- Roll control surface on a drone's left wing; turns 20 degrees either way.
- It lies between two ribs whose faces are 597 mm apart along the span. Datum: the inner face.
- Wing at the hinge line: 23 mm thick at the inner end, 19 mm at the outer. The trailing edge is 78 and 61 mm behind the hinge, and 2.8 mm thick. The skins end 6 mm ahead of the hinge.
- Hinge: a 2 mm wire that draws out endwise, running in brass tubes of 2.5 mm outside diameter that belong to this part. Two 3 mm rib tongues also hold the wire, 198.5 and 398.5 mm out; their round ends reach 4.25 mm behind the hinge. From the inner rib to the outer the hinge line runs 28 mm aft, which is 2.7 degrees off square.
- Pushrod: clevis with a 3.5 mm slot and a 2 mm pin in a bush of 3.5 mm outside diameter. It acts 546 mm out and 15 mm above the hinge, with up to 160 N. A slot in the top skin, 14.5 mm wide, lets pushrod and horn move.
- Sun and rain. 100 a year.

Weight behind the hinge invites flutter, so the surface is hollow with a 1 mm wall. Taper, horn, notches and hinge seats would need several tools and glued joints. Printed in PA12, they come as one piece.

It is 594 mm long, which leaves 1.5 mm at each rib. The nose is round about the hinge, so the gap to the wing stays the same at every angle. Two notches, 6 mm wide, let the surface swing past the tongues. Bores of 2.8 mm take the brass tubes with room for adhesive.

The horn is 3 mm thick to suit the clevis, and widens toward its root. Where it leaves the skin, 160 N acts at about 5.5 mm and bends it to some 10 MPa. A 3.75 mm hole holds the bush. End walls of 5 mm stiffen the tips, and 6 mm holes let the loose powder out.

Rain gets in by the same holes. Without drains, up to 7 mm of it, some 25 g, would stay below them at the inner end, most of it behind the hinge. The horn's root is a wall across the hollow, and would hold back some 8 g more on its outboard side. So the underside has two drain holes, 10 and 550 mm from the inner end and 5 mm behind the hinge. They are 6 mm wide, because surface tension could hold the full 7 mm of water over a 3 mm hole. Over these it holds about 2 mm at most, which is under 1 g at each.

Bare PA12 also grows brittle in the sun, so the outside gets a coat of UV-resistant paint, 0.05 mm thick, with the bores masked. It adds some 7 g, most of it behind the hinge, and leaves the horn 0.2 mm on each side in the clevis.

The model, in build123d:

```python
"""Left inner aileron. The origin is on the hinge at the aileron's own inner end, 1.5 mm out from the brief's datum; x runs outboard, y aft and z up."""

import math
from build123d import *

PLY = 3
ROOT_CHORD, TIP_CHORD, SWEEP = 330, 176, 180
WING_FOIL = (0.13, 0.025)  # thickness and camber over chord
TRAILING_EDGE = 1.4
PANEL_SPAN = 1380
AILERON_HINGE, AILERON_START, AILERON_SPAN, AILERON_HORNS = 0.75, 161, 594, (544, 565)
LUG_GAP = 1.5
SHROUD = 6
SURFACE_WALL = 1
TUBE_SEAT = 2.8
BUSH_HOLE = 3.75
WING_ARM = 15
HORN_T = 3
HORN_R = 3.6
CUT = Mode.SUBTRACT


def sin(degrees):
    return math.sin(math.radians(degrees))


def cos(degrees):
    return math.cos(math.radians(degrees))


def peg(d, a, b, mode=Mode.ADD):
    """A round boss from point a to point b."""
    way = Vector(b) - Vector(a)
    add(Solid.make_cylinder(d / 2, way.length, Plane(a, z_dir=way)), clean=mode == Mode.ADD, mode=mode)


def bore(d, a, b):
    peg(d, a, b, CUT)


def closed(edge, *way_back):
    """A wire from a curve and the corners that lead back to its start."""
    return Wire([edge, *Wire.make_polygon([edge @ 1, *way_back, edge @ 0], close=False).edges()])


def frame(origin, x_dir, z_dir):
    return Plane(origin, x_dir=x_dir, z_dir=z_dir).location


def spot(place, x=0, y=0, z=0):
    return tuple((place * Pos(x, y, z)).position)


def handed(side):
    """Turns the piece being built into the right-hand one."""
    if side < 0:
        mirror(about=Plane.YZ, mode=Mode.REPLACE)


def foil_point(t, chord, shape, inset=0):
    """(y, z) on a NACA four-digit section: t runs from -1 (lower trailing edge) round the nose to 1."""
    def at(t):
        u = t * t
        half = 5 * shape[0] * chord * (0.2969 * abs(t) - 0.126 * u - 0.3516 * u ** 2 + 0.2843 * u ** 3 - 0.1036 * u ** 4) + TRAILING_EDGE * u
        return Vector(chord * u, 4 * shape[1] * chord * u * (1 - u) + math.copysign(half, t))
    along = (at(t + 1e-4) - at(t - 1e-4)).normalized()
    point = at(t) + Vector(along.Y, -along.X) * inset
    return min(point.X, chord - inset), point.Y


def foil_z(y, chord, face, shape=WING_FOIL, inset=0):
    """Height of the upper (1) or lower (-1) face at y behind the nose."""
    return foil_point(face * math.sqrt(y / chord), chord, shape, inset)[1]


def panel_row(s):
    """Leading edge and chord at s along the outer panel."""
    return SWEEP * s / PANEL_SPAN, ROOT_CHORD + (TIP_CHORD - ROOT_CHORD) * s / PANEL_SPAN


def hinge_of(chord, at, shape):
    """Centre (y, z) and radius of a control surface's round nose."""
    top, bottom = (foil_z(at * chord, chord, face, shape) for face in (1, -1))
    return at * chord, (top + bottom) / 2, (top - bottom) / 2 - 0.1


def aileron_hinge(s):
    nose, chord = panel_row(s)
    y, z, _ = hinge_of(chord, AILERON_HINGE, WING_FOIL)
    return Vector(s, nose + y, z)


def surface_wire(x, nose, chord, at, shape, inset=0):
    """Section of a control surface: a round nose and two flats to the trailing edge."""
    y, z, r = hinge_of(chord, at, shape)
    centre, run = Vector(x, nose + y, z), Vector(0, chord - y, -z)
    aft, wedge = run.normalized(), math.degrees(math.asin((r - TRAILING_EDGE) / run.length))
    up = Vector(0, -aft.Z, aft.Y)
    top, bottom = (centre + (aft * sin(wedge) + up * (k * cos(wedge))) * (r - inset) for k in (1, -1))
    end, edge = centre + run - aft * (2 * inset), TRAILING_EDGE - inset * (1 - 2 * sin(wedge))
    return closed(Edge.make_three_point_arc(top, centre - aft * (r - inset), bottom), end - up * edge, end + up * edge)


HINGE_AXIS = (aileron_hinge(PANEL_SPAN) - aileron_hinge(0)).normalized()
AILERON_STARTS = (AILERON_START, AILERON_START + AILERON_SPAN + PLY + 2 * LUG_GAP)
AILERON_END = AILERON_STARTS[1] + AILERON_SPAN
HINGE_RIBS = (*(s - LUG_GAP - PLY / 2 for s in AILERON_STARTS), AILERON_END + LUG_GAP + PLY / 2)
PANEL_RIBS = tuple(s + (HINGE_RIBS[1] - HINGE_RIBS[0]) * k / 3 for s in HINGE_RIBS[:2] for k in (1, 2))  # each carries a hinge on its tongue


def control_surface(outside, inside, hinge, span, lugs, horn, arm):
    """Hollow surface along the hinge's x with end walls, a walled notch for each rib's tongue, seats for the hinge tubes, and its horn."""
    def notches(wall):
        return [hinge * Solid.make_box(PLY + 2 * (LUG_GAP + wall), 50 + SHROUD + wall, 60, Plane((x - PLY / 2 - LUG_GAP - wall, -50, -30))) for x in lugs]
    with BuildPart() as room:
        add(inside)
        add([hinge * Solid.make_box(3, 200, 60, Plane((horn - 1.5, -50, -30))), *notches(2)], mode=CUT)
    heel = (HORN_R * cos(30), arm + HORN_R * sin(30))
    with BuildSketch(Plane(hinge * Pos(horn, 0, 0) * Plane.YZ.location)) as fin:
        with BuildLine():
            Polyline((-HORN_R, arm), (1, 0), (22, 0), heel)
            ThreePointArc(heel, (0, arm + HORN_R), (-HORN_R, arm))
        make_face()
    add(outside)
    extrude(fin.sketch, HORN_T / 2, both=True)
    add([room.part, *notches(0)], mode=CUT)
    bore(TUBE_SEAT, spot(hinge, -2), spot(hinge, span + 3))
    bore(6, spot(hinge, -2, 12, -0.3), spot(hinge, span + 3, 12, -0.3))  # lets the powder out
    for x in (10, horn + 6):
        bore(6, spot(hinge, x, 5, -5), spot(hinge, x, 5, -20))  # drains the hollow on each side of the horn's root
    bore(BUSH_HOLE, spot(hinge, horn - 2, 0, arm), spot(hinge, horn + 2, 0, arm))


k = 0
side = 1

start = AILERON_STARTS[k]
home = Pos(-aileron_hinge(start))

def body(inset, wall):
    return Solid.make_loft([home * surface_wire(s, *panel_row(s), AILERON_HINGE, WING_FOIL, inset) for s in (start + wall, start + AILERON_SPAN - wall)], ruled=True)
with BuildPart() as aileron:
    control_surface(body(0, 0), body(SURFACE_WALL, 5), frame((0, 0, 0), HINGE_AXIS, HINGE_AXIS.cross(Vector(0, 1, 0))), AILERON_SPAN,
                    [(s - start) / HINGE_AXIS.X for s in PANEL_RIBS[2 * k:2 * k + 2]], AILERON_HORNS[k] / HINGE_AXIS.X, WING_ARM)
    handed(side)

result = aileron.part
```
